This part carries twelve magnets round an alternator's shaft and closes the magnetic path between them: each magnet is 14.5 mm wide and 21.5 mm long, sits every 30 degrees with its curved inner face at radius 36.1 mm from the axis, and sends 0.2 mWb through the air gap. The shaft offers a seat of 19 mm, 21.5 mm long, with a knurl raised to 19.2 mm, that ends at a collar; torque is 3.6 N m with pulses to about 7 N m, and speed reaches 9,000 rpm. Cooling air should pass through it, every 100 g counts, and the stator round it has a 79 mm bore; 20,000 are needed a year.

Sheets of 0.35 mm M270-35A, stamped from the discs left by the stator's bore, are interlocked in the die and pressed on the knurl.

Each pole's flux splits two ways, 0.1 mWb through the rim. At 2.8 × 21.5 = 60 mm² that is 1.7 T, about as much as the steel takes well, so the rim gets no thinner.

Large windows inside the rim cut the mass from about 0.63 to 0.18 kg and let the air through. Eight spokes, 1.4 mm wide, join a 24 mm hub to the rim. They slant 16 degrees and meet in pairs at the rim, so torque pulls one and pushes the other instead of bending them; 7 N m gives about 3 MPa in each.

Ribs 0.5 mm high stand between the magnets' seats. They leave 14.65 mm for each magnet and so place it without a jig. The seats lie at radius 36.05, which leaves 0.05 mm for glue.

The part in CadQuery (millimetres):

```python
"""Rotor core."""

import cadquery as cq

POLES = 12
CORE_L = 21.5
CORE_BORE = 79
AIR_GAP, MAGNET_GLUE, SLEEVE_T = 0.5, 0.05, 0.4
ROTOR_D, ROTOR_L = CORE_BORE - 2 * AIR_GAP, CORE_L
MAGNET_W = 14.5
MAGNET_T = 2.5
MAGNET_PLAY = 0.15
MAGNET_OUT_D = ROTOR_D - 2 * SLEEVE_T
MAGNET_IN_D = MAGNET_OUT_D - 2 * MAGNET_T
YOKE_D, YOKE_T, YOKE_RIB_H = MAGNET_IN_D - 2 * MAGNET_GLUE, 2.8, 0.5
HUB_D, SPOKE_PAIRS, HUB_SPOKE_W, HUB_SPOKE_SLANT, HUB_SPOKE_R = 24, 4, 1.4, 16, 1
SHAFT_D = 19
SIDES = (-1, 1)


def rotor_windows():
    length = YOKE_D / 2 - YOKE_T
    windows = cq.Workplane("XY").circle(length).circle(HUB_D / 2).extrude(ROTOR_L)
    for i in range(SPOKE_PAIRS):
        for s in SIDES:
            spoke = (
                cq.Workplane("XY")
                .box(length, HUB_SPOKE_W, ROTOR_L, centered=(False, True, False))
                .translate((-length, 0, 0))
                .rotate((0, 0, 0), (0, 0, 1), s * HUB_SPOKE_SLANT)
                .translate(((YOKE_D - YOKE_T) / 2, 0, 0))
                .rotate((0, 0, 0), (0, 0, 1), i * 360 / SPOKE_PAIRS)
            )
            windows = windows.cut(spoke)
    return windows.edges("|Z").fillet(HUB_SPOKE_R)


magnet_slots = (
    cq.Workplane("XY")
    .polarArray(YOKE_D / 2, 0, 360, POLES)
    .rect(2 * MAGNET_T, MAGNET_W + MAGNET_PLAY)
    .extrude(ROTOR_L)
)

result = (
    cq.Workplane("XY")
    .circle(YOKE_D / 2 + YOKE_RIB_H)
    .extrude(ROTOR_L)
    .cut(magnet_slots)
    .union(cq.Workplane("XY").circle(YOKE_D / 2).extrude(ROTOR_L))
    .cut(rotor_windows())
    .cut(cq.Workplane("XY").circle(SHAFT_D / 2).extrude(ROTOR_L))
)
```
